- A toy doll wears a tiny copy of an arm brace, so that visitors see at once what the full-size one beside it is for. It is for show and doesn't move.
- It runs along the front of the doll's left arm, in the arm's middle plane, from shoulder to wrist, with the elbow marked.
- Datum: the shoulder joint. The arm's front surface lies 10.8 mm forward at 3 mm down, 6.4 mm forward at 33 mm down (the elbow), and 5.3 mm forward at 72 mm down.
- The arm is vinyl, at least 10 mm thick there, and may be slit and glued.
- Visitors may pick at it.
- Needed: one a year.

At this size a working hinge would be fragile and nobody asks it to move, so the whole brace is one flat piece, laser-cut from 1.5 mm aluminium 5052 and tumbled to take off the sharp edges.

Two bars, 2.4 mm wide and 39 mm between centres, follow the arm and meet at the elbow. There a disc of 4 mm stands for the hinge. The bars keep a small gap to the arm, at most about 2 mm, so the brace reads as something worn and not as a painted stripe.

Glue on the thin edge alone would not survive curious fingers. Three prongs, 2 mm wide, therefore reach 3.9 to 5.6 mm into slits in the vinyl, near the shoulder, at the elbow and at the wrist. They are cut in the same outline, so they cost nothing extra and also set the brace's place and angle.

The part in FreeCAD (millimetres):

```python
"""Miniature brace."""

import FreeCAD as App
import Part
from FreeCAD import Vector

STRIP_T, STRIP_JOINTS = 1.5, [(13, 6), (9.5, -33), (7.5, -72)]


def slot(a, b, width):
    """A strip with round ends centred on a and b."""
    a, b = Vector(*a, 0), Vector(*b, 0)
    along = (b - a) * (width / 2 / (b - a).Length)
    side = Vector(-along.y, along.x, 0)
    edges = [
        Part.Arc(a + side, a - along, a - side).toShape(),
        Part.LineSegment(a - side, b - side).toShape(),
        Part.Arc(b - side, b + along, b + side).toShape(),
        Part.LineSegment(b + side, a + side).toShape(),
    ]
    return Part.Face(Part.Wire(edges)).extrude(Vector(0, 0, STRIP_T))


parts = [slot(a, b, 2.4) for a, b in zip(STRIP_JOINTS, STRIP_JOINTS[1:])]

# the seam of the disc lies inside the prong
middle = Vector(*STRIP_JOINTS[1], 0)
disc = Part.makeCylinder(2, STRIP_T, middle)
disc.rotate(middle, Vector(0, 0, 1), 180)
parts.append(disc)

for x, y in [(12.2, -3), *STRIP_JOINTS[1:]]:  # prongs that go into the arm
    parts.append(Part.makeBox(7, 2, STRIP_T, Vector(x - 7, y - 1, 0)))

strip = parts[0].multiFuse(parts[1:]).removeSplitter()

result = strip
Part.show(result)
```
